Above each mop pad of a floor robot stands a gearbox whose output sleeve also lifts the pad. This case holds it together. The origin is the pad's axis; z = 0 is the plane that the motor stands on, up is positive.

- Motor at x 54.4: 24.4 mm across, 31 high, two M2.5 screws 17 apart, a 6.3 mm boss round its shaft, 1.7 long.
- Gears turn at z -2.2 to -10.4: tip radius 18.2 at the origin, 14.8 at x 22.4 on a 3 mm pin, 11.4 at x 40.4 on a 2 mm pin.
- The sleeve runs in a 6803 bearing, z -1.2 to 3.8. Its pressed-on cap, 20 mm across, turns up to z 31.7, and a spring pushes it upward with 5.6 N.
- A loose cover, 2 mm thick, lies below the gears on the robot's floor at z -12.6.
- Posts at (40, ±17.5) end at z -2 and take a 2.6 mm thread-forming screw each. The robot's top frame begins at z 33.7.
- Stall torque 0.7 N m. Water and grease are present.
- One left, one right: 100,000 a year.

Water and grease don't harm acetal, and it grips pressed pins and a bearing well, so I injection mould the case in it.

It is an upturned tray with a 2 mm floor and walls round the gears that thin with their draft from 1.7 mm at the floor to 1.4 mm at the rim. From it rises a closed tower, 24.2 mm outside with a 21 mm bore, that covers the turning sleeve. The tower's roof lies 0.2 mm above the cap. If the spring works the cap loose, the roof keeps it on.

The bearing goes in from below, against the step where the tower's bore begins. The pins have press seats 1.7 mm deep.

Two ears rest on the posts. The walls end at z -10.6, so the same two screws hold the cover between case and floor, and it needs none of its own.

The plan is symmetrical about the line of shafts. Turned by half a turn, the case serves the other pad, and one mould makes both.

The model, in FreeCAD:

```python
"""Mop gear case, drawn upside down: z = 0 is the motor's plane, but z points down.

SHELF_Z, WALL_TOP, MOP_CASE_Z and MOP_BEARING_Z are heights above the ground.
"""

import math
import FreeCAD as App
import Part
from FreeCAD import Vector


def polar(r, angle, about=(0, 0)):
    return about[0] + r * math.cos(math.radians(angle)), about[1] + r * math.sin(math.radians(angle))


def heading(a, b):
    return math.degrees(math.atan2(b[1] - a[1], b[0] - a[0]))


SIDES = 1, -1
PLATE = 2
THIN = 1.6
DRAFT = 0.6
LEAN = math.tan(math.radians(DRAFT))
PIN_PRESS = 0.03
TIGHT = 0.09
LEAD_IN, SMALL_LEAD_IN = 0.4, 0.3  # chamfers on bearing seats, and on the bores for pins and shafts
CLEAR = 2.9
SHELF_Z = 22.2
WALL_TOP = 68.3
PINION, FIRST_WHEEL, FIRST_PINION = (0.5, 12, 0.3), (0.5, 44, -0.3), (0.6, 12, 0.3)
SECOND_WHEEL = (0.6, 48, -0.3)
SECOND_PINION = (0.8, 12, 0.3)
MOP_GEAR = (0.8, 44, -0.3)
FIRST_PIN = 2
SECOND_PIN = 3
PIN_SHOULDER = 0.3
CASE_RIM, CASE_TOP, CASE_WALL, GEAR_ROOM = 10.6, 12.6, 1.7, 0.5  # from the face that the motor is screwed to
MOTOR_SCREW_R = 8.5
Z_AXIS = Vector(0, 0, 1)


def apart(a, b):
    return a[0] * (a[1] + b[1]) / 2


def tip(gear):
    return gear[0] * (gear[1] / 2 + 1 + gear[2])


def train(output, headings):
    """Centres of motor, first gear, second gear and output; the output lies at the origin."""
    second = polar(apart(output, SECOND_PINION), headings[0])
    first = polar(apart(SECOND_WHEEL, FIRST_PINION), headings[1], second)
    return [polar(apart(FIRST_WHEEL, PINION), headings[2], first), first, second, (0, 0)]


MOP_TRAIN, MOP_EARS, MOP_CASE_Z = train(MOP_GEAR, (0, 0, 0)), [(40, 17.5), (40, -17.5)], SHELF_Z + CASE_TOP
MOP_BEARING_Z = 33.6


def drafted(z, r, height, taper, centre=(0, 0)):
    """A round boss from z, upward or downward, that narrows by taper degrees."""
    length = abs(height)
    end = r - length * math.tan(math.radians(taper))
    return Part.makeCone(r, end, length, Vector(*centre, z), Vector(0, 0, math.copysign(1, height)))


def lobes(z, circles, height, taper, more=0):
    """One solid from overlapping circles (centre, radius, neighbour); each seam is hidden in the neighbour."""
    cones = []
    for centre, r, neighbour in circles:
        cone = drafted(z, r + more, height, taper, centre)
        cone.rotate(Vector(*centre, 0), Z_AXIS, heading(centre, neighbour))
        cones.append(cone)
    return cones[0].multiFuse(cones[1:]).removeSplitter()


def turned(points):
    """Revolve a section, given as (radius, z), around the Z axis."""
    section = [Vector(x, 0, z) for x, z in points]
    return Part.Face(Part.makePolygon(section + section[:1])).revolve(Vector(0, 0, 0), Z_AXIS, 360)


def seat(d, foot, depth):
    """A bearing seat that opens upward: a straight land at its foot, then draft, then a chamfer."""
    land = 2.9
    r = (d - TIGHT) / 2
    mouth = r + (depth - land) * 2 * LEAN
    return turned([(0, foot), (r, foot), (r, foot + land), (mouth, foot + depth - LEAD_IN), (mouth + LEAD_IN, foot + depth), (0, foot + depth)])


def motor_screws(centres):
    return [polar(MOTOR_SCREW_R, heading(*centres[:2]) + 90 * side, centres[0]) for side in SIDES]


def gear_room(centres, output):
    """Circles that the gears and the motor's screw heads need."""
    wheels = FIRST_WHEEL, SECOND_WHEEL, output
    return [
        (centres[0], 6.2, centres[1]),
        *[(c, 3.1, centres[0]) for c in motor_screws(centres)],
        *[(c, tip(wheel) + GEAR_ROOM, before) for c, wheel, before in zip(centres[1:], wheels, centres)],
    ]


def pins(centres):
    return list(zip(centres[-2:0:-1], (SECOND_PIN, FIRST_PIN)))


def pin_seat(d, mouth, shoulder):
    """A straight bore with a chamfer at its mouth."""
    r = (d - PIN_PRESS) / 2
    return turned([(0, mouth), (r + SMALL_LEAD_IN, mouth), (r, mouth - SMALL_LEAD_IN), (r, shoulder), (0, shoulder)])


def screw_ear(centre, ear, hole):
    """A flat ear with a round end and a screw hole, rooted at centre."""
    start, end = Vector(*centre, 0), Vector(*ear, 0)
    r = (hole + 3.4) / 2
    along = (end - start).normalize() * r
    across = Vector(-along.y, along.x, 0)
    wire = Part.Wire([
        Part.LineSegment(start - across, end - across).toShape(),
        Part.Arc(end - across, end + along, end + across).toShape(),
        Part.LineSegment(end + across, start + across).toShape(),
        Part.LineSegment(start + across, start - across).toShape(),
    ])
    return Part.Face(wire).extrude(Vector(0, 0, PLATE)).cut(Part.makeCylinder(hole / 2, PLATE, end))


def gear_case(centres, output, ears=(), ear_hole=CLEAR):
    """A tray that carries the motor on its back and the gears' pins in its floor."""
    room = gear_room(centres, output)
    case = lobes(0, room, CASE_RIM, 1, CASE_WALL)
    for ear in ears:
        centre = min(room, key=lambda circle: math.dist(circle[0], ear) - circle[1])[0]
        case = case.fuse(screw_ear(centre, ear, ear_hole)).removeSplitter()
    case = case.cut(lobes(PLATE, room, CASE_RIM, -1))
    holes = [(centres[0], 3.25), *[(c, 1.35) for c in motor_screws(centres)], *[(c, d / 2 - 0.4) for c, d in pins(centres)]]
    for centre, r in holes:
        case = case.cut(Part.makeCylinder(r, PLATE, Vector(*centre, 0)))
    for centre, d in pins(centres):
        case = case.cut(pin_seat(d, PLATE, PIN_SHOULDER).translated(Vector(*centre, 0)))
    return case.removeSplitter()


shoulder, tower = MOP_CASE_Z - MOP_BEARING_Z - 5, MOP_CASE_Z - WALL_TOP
case = gear_case(MOP_TRAIN, MOP_GEAR, ears=MOP_EARS)
case = case.fuse(drafted(0, 29.4 / 2, shoulder - THIN, DRAFT)).removeSplitter()
case = case.fuse(drafted(shoulder - THIN, 24.2 / 2, tower - shoulder + THIN, DRAFT)).removeSplitter()
case = case.cut(seat(26, shoulder, PLATE - shoulder))  # seat for bearing 6803
case = case.cut(drafted(shoulder, 21 / 2, tower + THIN - shoulder, DRAFT))

result = case.removeSplitter()
Part.show(result)
```
